A toy drone's camera looks out through a round hole in the nose. We need the ring that frames the lens, holds the camera on its axis and stays put when the nose hits a wall.

Measure along the camera's axis from the outer face of the nose wall, forward positive, in mm.

- The wall is 1.0 thick with a 6.3 hole. It is split through the hole's centre, between an upper and a lower body shell that close on each other.
- The flat nose face round the hole is 9.4 square. Behind the wall the nose is hollow, 7.4 square.
- The camera's barrel is 4.62 across and ends at +2.4. Its square housing, 6.5 wide, starts at -2.2. A flat rest in the lower shell, 0.05 under the housing, keeps the camera from turning.
- The lens at the barrel's end is 2.4 across and must see out freely.

The camera is joined to the ring before the shells close. There is no room for screws. Yearly need: 100,000.

The split wall can do the fastening. I give the ring a groove that the two shell halves close into, so it needs neither screw nor clip.

The neck in the groove is 6.2 mm across in the 6.3 mm hole. Behind it a 7.1 mm flange, 1.0 mm thick, overlaps the wall by 0.4 mm all round. It ends at -2.15 mm, just ahead of the camera's housing. In front, the ring is 9.3 mm across, nearly the full nose face, so a knock goes into the wall.

The bore is 4.7 mm for the 4.62 mm barrel and widens slightly to the rear, where the core draws out. The barrel is glued in and stops on a 1.0 mm front lip with a 4.4 mm opening, well clear of the lens. The outer front edge is rounded by 0.5 mm.

The ring is moulded in ABS. The groove is an undercut, so two slides form it.

CAD program (build123d, mm):

```python
"""Camera bezel. Axis along z, from the nose block's face; its flange is shut in behind that wall."""

from build123d import *

WALL = 1.0
NOSE_X = 28.8
BEZEL_D, BEZEL_FRONT, LENS_D = 9.3, 32.2, 4.4
NECK_D, FLANGE_D, BARREL_D = 6.2, 7.1, 4.7
BEZEL_GROOVE = -WALL - 0.15

front, groove = BEZEL_FRONT - NOSE_X, BEZEL_GROOVE
with BuildPart() as bezel:
    with BuildSketch(Plane.XZ) as side:
        Polygon((BARREL_D / 2 + 0.04, groove - WALL), (FLANGE_D / 2, groove - WALL), (FLANGE_D / 2, groove), (NECK_D / 2, groove), (NECK_D / 2, 0.05),
                (BEZEL_D / 2, 0.1), (BEZEL_D / 2 - 0.06, front), (LENS_D / 2, front), (LENS_D / 2, front - WALL), (BARREL_D / 2, front - WALL), align=None)
        fillet(side.vertices().group_by(Axis.Y)[-1].sort_by(Axis.X)[-1], 0.5)
    revolve(axis=Axis.Z)

result = bezel.part
```
